Design the clamp that holds a soft non-return flap inside the tray of a pool robot. The flap is a 1 mm silicone sheet, 150 mm long, with three 5.2 mm holes at 0 and ±55 mm; it extends 5 mm behind the hole line and bends upward in front of it. Under each hole stands a plastic boss, 6.2 mm across, with a 2.3 mm pilot 11 mm deep for a 2.9 mm tapping screw with a 5.5 mm head.

The sheet should be squeezed by about 0.2 mm, however hard the screws are driven. The rim on which the flap seals begins 6.1 mm in front of the hole line, and the flap needs free length before it. The part sits in chlorinated water, out of the sun, and sees only the light pull of the flap. We need 30,000 a year.

Screws driven straight onto silicone would crush it and then work loose. So the bar has three collars, 5.1 mm across and 0.8 mm long, which pass through the sheet and land on the bosses. The screws pull up on solid plastic, and the 1 mm sheet is left with 0.8 mm whatever the torque.

The bar is 144 x 8.4 mm and 2.4 mm thick. Its front edge stops 4.2 mm from the hole line, which leaves 1.9 mm before the rim for the flap to start its bend. The ends run 17 mm past the outer screws, so the flap's corners are held down too. Holes of 3.3 mm clear the screws and leave 0.9 mm of wall in the collars.

Collars and bar in one piece call for moulding. ABS is enough here, away from sunlight, and the sides taper by 2 degrees to leave a simple two-plate mould.

CAD program (FreeCAD, mm):

```python
"""Flap bar. Its collars pass through the flap, so that the screws pull up on solid plastic."""

import math
import FreeCAD as App
import Part
from FreeCAD import Vector

WALL = 2.4
CLEAR_D = 3.3
FLAP_SIZE = (150, 37, 1)
FLAP_SCREW_X = (-55, 0, 55)
FLAP_HOLE_D, FLAP_GAP = 5.2, 0.8


def tan(degrees):
    return math.tan(math.radians(degrees))


def rounded_rectangle(length, width, radius, z):
    """A closed wire, centred on the z axis."""
    x, y = length / 2, width / 2
    cx, cy = x - radius, y - radius
    up = Vector(0, 0, 1)
    return Part.Wire([
        Part.makeLine(Vector(x, -cy, z), Vector(x, cy, z)),
        Part.makeCircle(radius, Vector(cx, cy, z), up, 0, 90),
        Part.makeLine(Vector(cx, y, z), Vector(-cx, y, z)),
        Part.makeCircle(radius, Vector(-cx, cy, z), up, 90, 180),
        Part.makeLine(Vector(-x, cy, z), Vector(-x, -cy, z)),
        Part.makeCircle(radius, Vector(-cx, -cy, z), up, 180, 270),
        Part.makeLine(Vector(-cx, -y, z), Vector(cx, -y, z)),
        Part.makeCircle(radius, Vector(cx, -cy, z), up, 270, 360),
    ])


length, width, radius = FLAP_SIZE[0] - 6, 8.4, 2
inset = WALL * tan(2)
bar = Part.makeLoft([
    rounded_rectangle(length, width, radius, 0),
    rounded_rectangle(length - 2 * inset, width - 2 * inset, radius - inset, WALL),
], True, True)

collars = [Part.makeCylinder((FLAP_HOLE_D - 0.1) / 2, FLAP_GAP, Vector(x, 0, -FLAP_GAP)) for x in FLAP_SCREW_X]
bar = bar.multiFuse(collars).removeSplitter()

for x in FLAP_SCREW_X:
    bar = bar.cut(Part.makeCylinder(CLEAR_D / 2, WALL + FLAP_GAP + 2, Vector(x, 0, -FLAP_GAP - 1)))

result = bar
Part.show(result)
```
